Inside a robot's wrist, this shaft carries the tool's rotation along the tilt axis from one mitre gear to another; 100 are needed a year. Measured along it from the first gear's apex, a 6002 bearing (15 mm bore), clamped by a washer and an M6 end screw, lies at −103.9 to −94.9, the first gear (bore 16, 5 mm key) at −26 to −14, a floating 6002 at 77 to 86 and the second gear (bore 15, 5 mm key) at 88 to 100, with loose collars holding the last three apart. From 27 to 76 it passes through a 21 mm bore that turns at another speed; it runs in grease at up to 2,400 rpm with 19 N m in both directions, and both gears are shrunk on from the far end.

Every piece but the clamped bearing and its washer goes on from the far end, so the shaft steps down that way: 20, 16, 15.8 and 15 mm. The 15.8 mm stretch lets the first gear slip freely until it reaches its own 12 mm seat. A 2 mm cone leads onto that seat.

The 20 mm part fills the space between the clamped bearing and the first gear, and its two shoulders take their thrust. Beyond the gear the shaft is thin enough for a collar inside the 21 mm bore.

Material follows from bending. The first gear's 1,100 N, nearly midway between bearings 181 mm apart, gives 49 N m, or about 150 MPa across the 16 mm seat and its keyseat. With reversing load, I choose 42CrMo4, turned from bright bar with ground seats.

The keyseats are 3 mm deep and take 12 mm keys, as long as the gears' seats. The shaft ends 0.2 mm inside the clamped bearing, so that the washer presses on the ring and not on the shaft.

The model, in CadQuery:

```python
"""Cross shaft."""

import math
import cadquery as cq

TIGHT = 0.011  # a pressed seat over its bore: m5
LEAD_IN = 0.6
POINT = math.tan(math.radians(20))  # a 140 degree drill point
KEY, KEY_LENGTH, KEY_SEAT = 5, 12, 3  # DIN 6885 B 5 x 5 x 12, and the depth t1 of its seat
END_FLOAT = 0.5  # between a floating bearing and the floor of its seat
NIP = 0.1  # a clamped bearing ring stands so far proud
J6_MITRE_FRONT, J6_MITRE_BACK = 14, 26
DRUM_RIGHT = -100
SIDE_SHAFT_Y = 114
SEAT_15, SEAT_16 = [d + TIGHT for d in (15, 16)]
MITRE_BEARING_W = 9
CROSS_BEARINGS_Y = (DRUM_RIGHT + 5 + NIP - MITRE_BEARING_W, 56 + 32 - 11.5 + END_FLOAT)
CROSS_RELIEF = 15.8  # the inner mitre gear slips freely over all that lies before its own seat

start = CROSS_BEARINGS_Y[0] + 2 * NIP
shoulder = CROSS_BEARINGS_Y[0] + MITRE_BEARING_W
end = SIDE_SHAFT_Y - J6_MITRE_FRONT


def keyseat(d, z):
    """For a key that begins at z, on the +x side of a shaft along z; its round ends lie beyond the key's square ones."""
    return (
        cq.Workplane("YZ", origin=(d / 2 - KEY_SEAT, 0, z + KEY_LENGTH / 2))
        .slot2D(KEY_LENGTH + KEY, KEY, 90)
        .extrude(2 * KEY_SEAT + 0.6)
    )


shaft = (
    cq.Workplane("XZ")
    .polyline([
        (0, start),
        (SEAT_15 / 2 - LEAD_IN, start),
        (SEAT_15 / 2, start + LEAD_IN),
        (SEAT_15 / 2, shoulder),
        (10, shoulder),
        (10, -J6_MITRE_BACK),
        (SEAT_16 / 2, -J6_MITRE_BACK),
        (SEAT_16 / 2, -J6_MITRE_FRONT),
        (CROSS_RELIEF / 2, -J6_MITRE_FRONT + 2),
        (CROSS_RELIEF / 2, CROSS_BEARINGS_Y[1] - 1),
        (SEAT_15 / 2, CROSS_BEARINGS_Y[1]),
        (SEAT_15 / 2, end - LEAD_IN),
        (SEAT_15 / 2 - LEAD_IN, end),
        (0, end),
    ])
    .close()
    .revolve(360, (0, 0, 0), (0, 1, 0))
)

# M6 thread, 13 deep, over its 5 mm tap drill
tapped = (
    cq.Workplane("XZ", origin=(0, 0, start))
    .polyline([(0, 0), (3, 0), (3, 13), (2.5, 13), (2.5, 15), (0, 15 + 2.5 * POINT)])
    .close()
    .revolve(360, (0, 0, 0), (0, 1, 0))
)

result = (
    shaft
    .cut(keyseat(16, -J6_MITRE_BACK))
    .cut(keyseat(15, SIDE_SHAFT_Y - J6_MITRE_BACK))
    .cut(tapped)
)
```
